Between two wheels of an EDM machine the cutting wire runs in the open, live at 100 V and at 11 m/s. It needs a shield above and behind it, which also stops the fluid that it throws up. Origin: on the axis of the rod below the wire; x along it, y back, z up, in millimetres.

- Upright, the wire runs at y 0, from z 52 at the rear to 43 in front. It rolls about the rod's axis by 35° each way and must never touch the shield.
- A steel bar offers a face at y 36, from x -378 to 288 and z 38 to 60.
- A slide plate lies above z 70, over x ±110 and behind y 25.
- The wheels' holders begin at x -397 and 305.
- The fluid is water-based.
- One per machine, 50 a year.

The shield bears no load, so thin sheet will do: 1.2 mm stainless 304, laser cut and bent, which needs no paint in the fluid.

It is one strip, 666 mm long, as long as the bar. This leaves 19 and 17 mm to the wheels' holders. A back wall lies on the bar, held by three M4 button screws. A roof at z 68 passes 2 mm under the slide plate. A lip then slopes down at 45°.

The rolling wire sets the width. At 35° it moves sideways by 52 x sin 35° = 30 mm. The back wall's face at y 34.8 leaves it 5 mm, or nearly 4 mm at the screws' heads, and the lip reaches y -30, so the wire stays covered on that side too. Upright, it runs at least 14 mm under the roof. The lip also stiffens the long free edge.

The model, in CadQuery:

```python
"""Wire shield."""

import math
import cadquery as cq

THIN = 1.21
CARRIER_Y = (36, 62)
CARRIER_BAR = (-378, 288)
SHIELD_TOP = 68
CLEARANCE = {3: 3.4, 4: 4.5, 5: 5.5, 6: 6.6, 8: 9, 10: 11, 12: 13.5, 16: 17.5}

mitre = THIN * math.tan(math.radians(22.5))
slant = THIN * math.sqrt(0.5)

face = [(CARRIER_Y[0], 40), (CARRIER_Y[0], SHIELD_TOP), (-18, SHIELD_TOP), (-30, SHIELD_TOP - 12)]
back = [
    (CARRIER_Y[0] - THIN, 40),
    (CARRIER_Y[0] - THIN, SHIELD_TOP - THIN),
    (-18 + mitre, SHIELD_TOP - THIN),
    (-30 + slant, SHIELD_TOP - 12 - slant),
]

shield = (
    cq.Workplane("YZ", origin=(CARRIER_BAR[0], 0, 0))
    .polyline(face + back[::-1])
    .close()
    .extrude(CARRIER_BAR[1] - CARRIER_BAR[0])
)

# Bends, with an inside radius of one thickness
middle = sum(CARRIER_BAR) / 2
for corners, radius in ((face[1:3], 2 * THIN), (back[1:3], THIN)):
    for y, z in corners:
        shield = shield.edges(cq.selectors.NearestToPointSelector((middle, y, z))).fillet(radius)

# Clearance holes for the M4 screws
holes = (
    cq.Workplane("XZ", origin=(0, CARRIER_Y[0], 0))
    .pushPoints([(x, 47) for x in (-360, -110, 270)])
    .circle(CLEARANCE[4] / 2)
    .extrude(THIN)
)

result = shield.cut(holes)
```
